- Closes one end of a rover frame joint, keeps the bearing in its seat and carries the joint's angle sensor.
- Datum: the outer face of the frame plate, on the joint's axis.
- Plate: a 55.02 mm bearing seat; four M6 threads on a 70 mm circle; its edge comes as near as 44 mm to the axis.
- Bearing: 30 x 55 x 13, its outer face 2 mm below the datum. Only its outer ring may be touched. End play should be 0.05 mm.
- Sensor: a body 54 mm across on a threaded bush M10 x 0.75, 5 mm long. Its spindle enters the shaft, so it must run true to the bearing.
- Axial load up to about 1 kN. Rain and grit outside.
- Yearly need: 7.

Spindle and bearing must share an axis, so the spigot and the sensor's thread are made in one chucking. That makes it a turned part, and 6061-T6 is ample for 1 kN shared by four M6 screws.

The spigot is 54.96 in the 55.02 seat and 2 mm deep, which just reaches the bearing. Shims set the 0.05 of end play. Under the flange they can only add play, so they go there where the bearing stands high. Where it lies deep, as a bearing may be 0.12 narrower than its 13 mm, 45 x 55 shim rings go between the spigot and the outer ring. Inside, the spigot is relieved to 46 mm, so it presses on the outer ring alone.

The flange is 84 mm across and 5 thick: inside the plate's edge, and as thick as the sensor's bush is long. The M10 x 0.75 thread goes right through its middle. Four 6.6 mm holes lie on the 70 mm circle, where M6 button heads clear the 54 mm sensor by nearly 3 mm.

CAD program (FreeCAD, mm):

```python
"""Sensor cover. It holds a bearing's outer ring, shimmed to 0.05 of end play, and the potentiometer by its M10 x 0.75 bush."""

import math
import FreeCAD as App
import Part
from FreeCAD import Vector

LEAD = 0.5  # lead-in chamfers
FIT = 0.04
JOINT_BEARING = (30, 55, 13)
JOINT_BOLT_R, COVER_D, COVER_T, COVER_SPIGOT = 35, 84, 5, 2
CLEAR = {3: 3.4, 4: 4.5, 5: 5.5, 6: 6.6, 8: 9, 10: 11}


def sin(degrees):
    return math.sin(math.radians(degrees))


def cos(degrees):
    return math.cos(math.radians(degrees))


def polar(r, degrees, centre=(0, 0)):
    return (centre[0] + r * cos(degrees), centre[1] + r * sin(degrees))


def circle_of(r, count=4, start=45):
    return [polar(r, start + k * 360 / count) for k in range(count)]


def turned(*corners):
    """Half the section of a round piece through (r, z) or (r, z, chamfer)."""
    points = []
    for k, c in enumerate(corners):
        p = Vector(c[0], 0, c[1])
        if len(c) > 2:
            for j in (k - 1, (k + 1) % len(corners)):
                q = Vector(corners[j][0], 0, corners[j][1])
                points.append(p + (q - p).normalize() * c[2])
        else:
            points.append(p)
    return Part.Face(Part.makePolygon(points + [points[0]]))


def holes(points, z, d, depth):
    return [Part.makeCylinder(d / 2, depth, Vector(x, y, z - depth)) for x, y in points]


def cover_section(hole_r, floor=0):
    spigot_r = (JOINT_BEARING[1] - FIT) / 2
    return turned((hole_r, floor), (23, floor), (23, -COVER_SPIGOT), (spigot_r, -COVER_SPIGOT, LEAD), (spigot_r, 0), (COVER_D / 2, 0), (COVER_D / 2, COVER_T, 1), (hole_r, COVER_T))


cover = cover_section(5).revolve(Vector(0, 0, 0), Vector(0, 0, 1), 360)
cover = cover.cut(holes(circle_of(JOINT_BOLT_R), COVER_T, CLEAR[6], COVER_T))

result = cover
Part.show(result)
```
